Two spring leaves keep a shaker's table from turning, and this part ties their fixed ends to the housing. Its place is a flat metal deck under the moving table, where spills can reach it.

Datum is the deck's surface, midway between two M5 threads at x ±30. Each leaf is 9 mm high and runs forward, upright, with its inner face at x ±44. It is clamped from outside by two M3 screws, 19.75 and 26.25 mm forward of the datum and 8.5 mm up. The clamped length ends 30 mm forward. These screws are tightened last and may be undone for service.

The deck ends 52 mm to either side and 7 mm behind the datum. The table passes 16.5 mm above. Each leaf pushes and pulls with up to 6 N along its length and 1.3 N sideways, 18 times a second. 3,000 a year.

The loads are small but never stop, so the part must be stiff rather than strong. I mould it in PBT-GF30, which is stiff and hardly swells when wet.

A floor 1.5 mm thick and an upright wall 13.5 mm high form an angle 97 mm wide. Nine ribs, 1.6 mm thick, tie the two together and slope down to the rear. This gives depth against bending without thick sections that would sink. The top stays 3 mm under the table.

Two arms, 4.4 mm thick, run forward from the wall to the end of the clamped length. Their outer faces are the seats for the leaves. Screw threads cut in plastic would wear with service, so each arm has two 4 mm holes for brass M3 inserts, set in by heat.

The M5 screws pass through bosses 4 mm high, joined to the wall, so the clamping force does not rest on the thin floor.

CAD program (FreeCAD, mm):

```python
"""Guide anchor. The origin is on the deck's surface, 57 mm forward (+y) of the brief's datum."""

from math import radians, tan
import FreeCAD as App
import Part
from FreeCAD import Vector

ANCHOR_W, ANCHOR_H, ANCHOR_Y, ANCHOR_FLOOR, ANCHOR_WALL = 97, 13.5, (-63, -51), 1.5, 2.2
ANCHOR_RIBS, RIB_T, ANCHOR_SCREW, ANCHOR_BOSS = (0, 10.5, 21.3, 39.8, 47.6), 1.6, (30, -57), (11.3, 4)
LEAF_L = 78
LEAF_Z = 8.5
CLAMP_L = 14
CLAMP_PITCH = 6.5
ARM_T = 4.4
INSERT_D = 4
LONG_LEAF_X = 44
LONG_LEAF_Y = -2
CLAMP_X = (LEAF_L - CLAMP_L) / 2
CLEAR = {3: 3.4, 4: 4.5, 5: 5.5}  # ISO 273 medium


def slope(angle):
    return tan(radians(angle))


def boss(place, d, height, draft):
    """A round boss that rises from place; a negative draft narrows it toward its top."""
    return Part.makeCone(d / 2, d / 2 + height * slope(draft), height, place)


def pad(x, y, z, size, height, draft):
    """A drafted block that stands on z, or hangs from it if its height is negative."""
    a, b = size[0] / 2, size[1] / 2
    h = abs(height)
    inset = h * slope(draft)
    # a wedge tapers along y, so turn it upright
    block = Part.makeWedge(-a, 0, -b, -b + inset, -a + inset, a, h, b, b - inset, a - inset)
    block = block.rotated(Vector(0, 0, 0), Vector(1, 0, 0), 90 if height > 0 else -90)
    return block.translated(Vector(x, y, z))


ANCHOR_SCREWS = [(s * ANCHOR_SCREW[0], ANCHOR_SCREW[1]) for s in (-1, 1)]

(rear, front), (boss_d, boss_h) = ANCHOR_Y, ANCHOR_BOSS
solids = [
    pad(0, (rear + front) / 2, 0, (ANCHOR_W, front - rear), ANCHOR_FLOOR, 1),
    pad(0, front + ANCHOR_WALL / 2, 0, (ANCHOR_W, ANCHOR_WALL + 0.4), ANCHOR_H, 1),
]
holes = []

# the ribs slope from the floor's rear edge up to the wall
x0 = -ANCHOR_W / 2
above_ribs = Part.Face(Part.makePolygon([
    Vector(x0, rear, ANCHOR_FLOOR),
    Vector(x0, front, ANCHOR_H),
    Vector(x0, rear, ANCHOR_H),
    Vector(x0, rear, ANCHOR_FLOOR),
])).extrude(Vector(ANCHOR_W, 0, 0))
for x in sorted({s * x for x in ANCHOR_RIBS for s in (-1, 1)}):
    rib = pad(x, (rear + front) / 2 + 0.6, 0, (RIB_T, front - rear), ANCHOR_H, 0.5)
    solids.append(rib.cut(above_ribs))

for x, y in ANCHOR_SCREWS:
    solids.append(boss(Vector(x, y, 0), boss_d, boss_h, -1))
    solids.append(pad(x, front - 1, 0, (boss_d / 2, 3), boss_h, 1))
    holes.append(Part.makeCylinder(CLEAR[5] / 2, boss_h, Vector(x, y, 0)))

# two arms with threaded inserts for the long leaves
end = LONG_LEAF_Y - CLAMP_X + CLAMP_L / 2
for side in (-1, 1):
    x, y = side * LONG_LEAF_X, (front + 1 + end) / 2
    size = (2 * ARM_T, end - front - 1)
    outer = Part.makeBox(2 * ARM_T, end - front + 1, ANCHOR_H,
                         Vector(x if side > 0 else x - 2 * ARM_T, front, 0))
    arm = pad(x, y, LEAF_Z, size, -LEAF_Z, -0.6).fuse(pad(x, y, LEAF_Z, size, ANCHOR_H - LEAF_Z, 0.6))
    solids.append(arm.cut(outer))
    for s in (-1, 1):
        place = Vector(x, LONG_LEAF_Y - CLAMP_X + s * CLAMP_PITCH / 2, LEAF_Z)
        holes.append(Part.makeCylinder(INSERT_D / 2, ARM_T + 1, place, Vector(-side, 0, 0)))

anchor = solids[0].multiFuse(solids[1:]).removeSplitter()
result = anchor.cut(holes).removeSplitter()
Part.show(result)
```
